Close the open end of an air gallery, and lead the thumb's tube out of it. The gallery sits in a small manifold on a therapy glove's wrist.

Datum: the centre of the gallery's end face, with its axis pointing out. The gallery is ABS, 8.4 mm outside, with a 5.4 mm bore at the end. On the end face is a melting ridge, 7 mm in diameter and 0.3 mm high, for ultrasonic welding. The manifold's cover leans inward toward its top: it stands 1.8 mm beyond the end face at the gallery's axis, and 1.5 mm level with the top of the gallery. It has a notch 8.2 mm wide for the tube.

The tube is silicone, 4 mm bore and 7 mm outside. It must leave at 35 degrees from the gallery's axis, toward the skin, to lie along the wrist. The air passage should be about 2 mm. Pressure reaches 140 kPa, and the joint can't be reopened. One per glove, 20,000 a year.

It welds to an ABS gallery, so it is ABS too, injection-moulded. A flange of the gallery's own 8.4 mm covers the melting ridge. At 1.4 mm thick it just clears the cover. A spigot, 5.3 mm in diameter and 2.4 mm long, centres it while it is welded. A 5.5 mm spigot would be 0.07 mm too big for the bore, and a plug that is pressed in can't vibrate freely on the melting ridge. This one slides in with about 0.1 mm to spare, behind a 5.1 mm nose. Air gets past it as far as the weld, and pushes with only 0.14 x 38 = 5 N.

The difficulty is a 2 mm bore that runs through a short spigot at 35 degrees. I let the two axes cross in the middle of the spigot. The bore then wanders only 0.8 mm off centre at either end and leaves about 0.5 mm of wall. Crossing at the flange's face instead would shift it 1.7 mm at the inner end and break through the side.

The bore is straight from end to end, so one slide forms it. The barb has a 4.8 mm shank and a 5.4 mm ridge, which stretch the tube by 20 and 35 %.

CAD program (build123d, mm):

```python
"""Gallery plug. Welded into the gallery's open end; it carries the thumb's barb along x.
The origin is where the two axes cross, 1.2 mm inside the gallery's end face; the gallery's axis points out at 35 degrees from x, toward +y."""

import math
from build123d import *

TUBE_ID = 4
BARB_L, AIR_D = 8, 2
BARB_GRIP = (0.4, 0.7, 0.1)  # how far the shank, ridge and tip stand beyond the bore; under pressure a silicone tube swells by 0.2
GALLERY_D = 8.4
GALLERY_BORE = 5
GALLERY_PLUG, ELBOW_ANGLE, ELBOW_ROOT = (2.4, 1.4), 35, 5.8  # its spigot and flange; the thumb's barb leans toward the skin, so that its tube lies along the wrist


def half_space(place, size=600):
    """All that lies on the +x side of place."""
    return Solid.make_box(size, size, size, Plane(place * Pos(0, -size / 2, -size / 2)))


def barb_outline(x, d=TUBE_ID, length=BARB_L, grip=BARB_GRIP):
    """Half the outline of a hose barb along x, from its root to its tip."""
    shank, ridge, tip = (d / 2 + beyond for beyond in grip)
    return [(x, shank), (x + length - 3.5, shank), (x + length - 3.2, ridge), (x + length, tip)]


def turned(outline):
    """A body of revolution about x."""
    with BuildPart() as body:
        with BuildSketch():
            Polygon(*outline, align=None)
        revolve(axis=Axis.X)
    return body.part


def barb(root, d=TUBE_ID, length=BARB_L, grip=BARB_GRIP):
    return turned([(0, 0), (0, d / 2 + grip[0]), *barb_outline(root, d, length, grip)[1:], (root + length, 0)])


def bore(d, x0, x1):
    """A drafted bore along x that is d wide at x0 and opens toward x1."""
    return turned([(x0, 0), (x0, d / 2), (x1, d / 2 + abs(x1 - x0) * math.tan(math.radians(0.6))), (x1, 0)])


PLUG_SEAT = Rot(0, 0, ELBOW_ANGLE) * Pos(GALLERY_PLUG[0] / 2, 0, 0)


def gallery_plug_bore():
    return bore(AIR_D, -GALLERY_PLUG[0], ELBOW_ROOT + BARB_L + 1)


r, (spigot, flange) = GALLERY_BORE / 2 + 0.15, GALLERY_PLUG  # the bore's draft opens it to 5.43 at its end; the spigot slides in, so that the plug can vibrate while it is welded
outline = [(-spigot, 0), (-spigot, r - 0.1), (0.4 - spigot, r - 0.02), (0, r), (0, GALLERY_D / 2), (flange, GALLERY_D / 2), (flange + 0.1, 0)]
with BuildPart() as plug:
    add(turned(outline).moved(PLUG_SEAT))
    add(barb(ELBOW_ROOT - 1).moved(Pos(1, 0, 0)) & half_space(PLUG_SEAT))
    add(gallery_plug_bore(), mode=Mode.SUBTRACT)

result = plug.part
```
